In the nose of a line-following toy, two infrared emitters and two phototransistors look down at the paper. This part keeps stray light from passing between them inside the toy, and keeps the nose roller's pin in its seat.

Datum: underside of the sensor board, above the roller's centre; z up.

- Lamps hang from the board at (±6.5, ±2): 2.9 mm across, 4.6 long, with a 3.2 mm flange. Emitters are in one row, receivers in the other.
- The chassis floor is at z -5.5, with an oval window under each pair.
- The roller is 7 across and 3.8 wide, its axis along x at z -5.7. Its 1.5 x 6 pin lies in a trough open at the top.
- Two chassis posts at (±11.7, 1.4), tops at z -1.2, take 2 x 6 screws that also hold the 0.8 mm board.

A child's push on the toy drives the roller up with 8 N. Volume: 200,000 a year.

Light must go down and come back only by way of the paper, so each lamp gets its own tube, 3.4 mm wide at the top and 5.4 mm long, ending 0.1 mm above the floor. The lamps are 4 mm apart, which leaves a 0.6 mm wall between emitter and receiver. Black ABS stops this infrared light only if carbon black colours it; many black dyes let it through, so the order for the ABS must name carbon black.

Between the two pairs of tubes, a block on each side of the roller reaches down over the pin and closes its trough. The 8 N goes through these blocks into two ears, 1.2 mm thick and 4.8 wide, that are clamped between board and posts. At the edge of the tubes an ear sees 4 x 2.3 / 1.15 = 8 MPa, which is little for ABS. The screws that hold the board hold the hood too, with 4 mm of thread left in the posts.

Tubes, blocks and ribs all run vertically, so it is injection moulded in a straight pull.

The part in build123d (millimetres):

```python
"""Sensor hood. Screens each lamp from its phototransistor and holds the front roller's pin down"""

import math
from build123d import *

DOWN = (0, 0, -1)
AHEAD = (0, -1, 0)
BACK = (0, 1, 0)
SIDES = (1, -1)
CUT = Mode.SUBTRACT
WALL = 1.2
DRAFT = 0.7
GAP = 0.1
CLEAR_D = 2.2
ROLLER_D, ROLLER_W = 7, 3.8
ROLLER_PIN = (1.5, 6)
PIN_SEAT = ROLLER_PIN[1] / 2 + GAP
FRONT_ROLLER = (0, -18.3, ROLLER_D / 2)
TRAY_Z = 2.5
SENSOR_X = 6.5
LAMP_PITCH = 4
LAMP_FLANGE = (3.2, 1)
SENSOR_Z = 9.2
SENSOR_SCREWS = [(s * 11.7, 1.4) for s in SIDES]


def tan(angle):
    return math.tan(math.radians(angle))


def step(start, length, angle):
    return (start[0] + length * math.cos(math.radians(angle)), start[1] + length * math.sin(math.radians(angle)))


def rod(start, way, length, d, draft=0):
    """A round post or hole that narrows by its draft along the way."""
    plane = Plane(start, z_dir=way)
    return Solid.make_cone(d / 2, d / 2 - length * tan(draft), length, plane) if draft else Solid.make_cylinder(d / 2, length, plane)


def slab(x0, x1, y0, y1, z0, z1, draft=0, plane=Plane.XY):
    """A block that narrows by its draft from z0 to z1."""
    (x0, x1), (y0, y1), lean = sorted((x0, x1)), sorted((y0, y1)), abs(z1 - z0) * tan(draft)
    foot = Plane((x0, y1 if z1 > z0 else y0, z0), x_dir=(1, 0, 0), z_dir=AHEAD if z1 > z0 else BACK)
    return plane * Solid.make_wedge(x1 - x0, abs(z1 - z0), y1 - y0, lean, lean, x1 - x0 - lean, y1 - y0 - lean, foot)


def belt(circles, inset=0, z=0):
    """The taut outline round circles (x, y, radius), listed anticlockwise."""
    circles = [(x, y, r - inset) for x, y, r in circles]
    pairs = list(zip(circles, circles[1:] + circles[:1]))
    normals = [math.degrees(math.atan2(b[1] - a[1], b[0] - a[0]) - math.acos((a[2] - b[2]) / math.dist(a[:2], b[:2]))) for a, b in pairs]
    edges = []
    for (a, b), before, after in zip(pairs, normals[-1:] + normals, normals):
        arc = [(*step(a, a[2], before + (after - before) % 360 * part), z) for part in (0, 0.5, 1)]
        edges += [Edge.make_three_point_arc(*arc), Edge.make_line(arc[2], (*step(b, b[2], after), z))]
    return Wire(edges)


def belted(circles, z0, z1, inset=0, draft=DRAFT):
    return Solid.make_loft([belt(circles, inset, z0), belt(circles, inset + abs(z1 - z0) * tan(draft), z1)], ruled=True)


LAMPS = [(s * SENSOR_X, way * LAMP_PITCH / 2) for way in (-1, 1) for s in SIDES]


def lamp_tubes():
    return [rod((x, y, 0), DOWN, SENSOR_Z - TRAY_Z - WALL - GAP, LAMP_FLANGE[0] + 0.2, 0.6) for x, y in LAMPS]


foot, barrel = TRAY_Z + WALL + GAP - SENSOR_Z, 2.8
with BuildPart() as hood:
    with BuildSketch():
        RectangleRounded(2 * (SENSOR_X + barrel) + 0.2, LAMP_PITCH + 2 * barrel + 0.2, barrel)
        with Locations((0, SENSOR_SCREWS[0][1])):
            SlotCenterToCenter(2 * SENSOR_SCREWS[0][0], 4.8)
    extrude(amount=-WALL)
    for s in SIDES:
        add(belted([(x, y, barrel) for x, y in LAMPS if x * s > 0], -WALL, foot))
        add(slab(s * (ROLLER_W / 2 + 0.3), s * (SENSOR_X - 2), -1.8, 1.8, -WALL, foot, DRAFT))
        add(slab(-SENSOR_X, SENSOR_X, s * ROLLER_D / 2, s * 4.7, -WALL, -4, DRAFT))
    add(slab(-PIN_SEAT, PIN_SEAT, -0.8, 0.8, foot, FRONT_ROLLER[2] + ROLLER_PIN[0] / 2 - SENSOR_Z), mode=CUT)
    add(lamp_tubes() + [rod((x, y, 0), DOWN, WALL, CLEAR_D) for x, y in SENSOR_SCREWS], mode=CUT)

result = hood.part
```
